A robot arm for a frying station stands on this plate, which closes the top of the station's pedestal frame. Datum: plate centre, underside.

- Frame below: four M10 bolts at (±135, ±115).
- Arm's foot on top, Ø173, centred at (0, −40): four M8 × 30 screws on Ø152 at 45°, of which 13.4 mm reach below the foot. Two 6 mm dowels on the same circle at 90° and 270°, standing 9.5 mm into the plate.
- A sheet skirt fits round the edge: 317 × 277 inside, corner radius 12. Eight M5 × 10 screws hold it at height 12: at x = ±65 on the long sides and y = ±90 on the short ones.
- Tilting moment from the arm in an emergency stop: 320 Nm, any direction.
- Damp, greasy air. 400 a year.

The plate has to take a 320 Nm tilt from the foot to four frame bolts, and give thread to the foot and skirt. I mill it from 20 mm ground 6061 plate. The thickness gives the M8 screws their full 13.4 mm of thread, 1.7 diameters, which suits aluminium. It also leaves 5.5 mm of metal above the M5 threads in the edge.

Strength is not the issue. Even if one full-width section took the whole moment, 320,000 / (261 × 20² / 6) = 18 MPa.

The outline is the skirt's inside, 317 × 277, but with 13 mm corners, so the sheet's 12 mm bends don't touch. The frame bolts pass through Ø11 holes. The dowel holes are 5.98 mm, so the pins press in and stay when the foot comes off. The edge threads are drilled and tapped in a jig, and the plate is anodised against the damp. It weighs about 4.7 kg.

The model, in FreeCAD:

```python
"""Pedestal plate."""

import math

import FreeCAD as App
import Part
from FreeCAD import Vector

PITCH = {2: 0.4, 2.5: 0.45, 3: 0.5, 4: 0.7, 5: 0.8, 6: 1, 8: 1.25}
CLEAR = {2: 2.4, 2.5: 2.9, 3: 3.4, 4: 4.5, 5: 5.5, 6: 6.6, 8: 9, 10: 11}
DOWEL_GRIP = 0.02
FOOT_BOLTS = 76
BED, BED_CORNER, BED_SHIFT = (317, 277, 20), 13, 40
BED_ANCHORS = (270, 230)
SKIRT_SCREWS = (65, 90)
SKIRT_SCREW_Z = 12


def polar(radius, angle, z=0):
    a = math.radians(angle)
    return Vector(radius * math.cos(a), radius * math.sin(a), z)


def ring_of(radius, z, count, start):
    return [polar(radius, start + 360 * k / count, z) for k in range(count)]


def corners(length, width):
    return [(i * length / 2, j * width / 2) for i, j in ((1, 1), (-1, 1), (-1, -1), (1, -1))]


def facing(point, direction):
    return App.Placement(point, App.Rotation(Vector(0, 0, 1), direction))


SKIRT_PLACES = [facing(Vector(x * SKIRT_SCREWS[0], y * BED[1] / 2, SKIRT_SCREW_Z), Vector(0, y, 0)) for x, y in corners(2, 2)] + [
    facing(Vector(x * BED[0] / 2, y * SKIRT_SCREWS[1], SKIRT_SCREW_Z), Vector(x, 0, 0)) for x, y in corners(2, 2)]


def drilled(d, depth):
    """A blind hole down from z = 0, with the drill's point."""
    point = 0.18 * d
    hole = Part.makeCylinder(d / 2, depth, Vector(0, 0, -depth))
    return hole.fuse(Part.makeCone(0, d / 2, point, Vector(0, 0, -depth - point)))


def tapped(d, depth):
    """A blind thread down from z = 0; its core hole goes three pitches further."""
    core, bottom = d - PITCH[d], depth + 3 * PITCH[d]
    thread = Part.makeCylinder(d / 2, depth, Vector(0, 0, -depth))
    return thread.fuse(drilled(core, bottom)).removeSplitter()


thread, dowel = tapped(5, 10), drilled(6 - DOWEL_GRIP, 10)

plate = Part.makeBox(*BED, Vector(-BED[0] / 2, -BED[1] / 2, 0))
uprights = [e for e in plate.Edges if abs(e.CenterOfMass.z - BED[2] / 2) < 0.01]
plate = plate.makeFillet(BED_CORNER, uprights)

holes = [Part.makeCylinder(CLEAR[10] / 2, BED[2] + 2, Vector(x, y, -1)) for x, y in corners(*BED_ANCHORS)]
foot = Vector(0, -BED_SHIFT, 0)
holes += [Part.makeCylinder(8 / 2, BED[2] + 2, foot + p) for p in ring_of(FOOT_BOLTS, -1, 4, 45)]
holes += [dowel.translated(foot + p) for p in ring_of(FOOT_BOLTS, BED[2], 2, 90)]
holes += [thread.transformed(place.toMatrix()) for place in SKIRT_PLACES]

result = plate.cut(holes).removeSplitter()
Part.show(result)
```
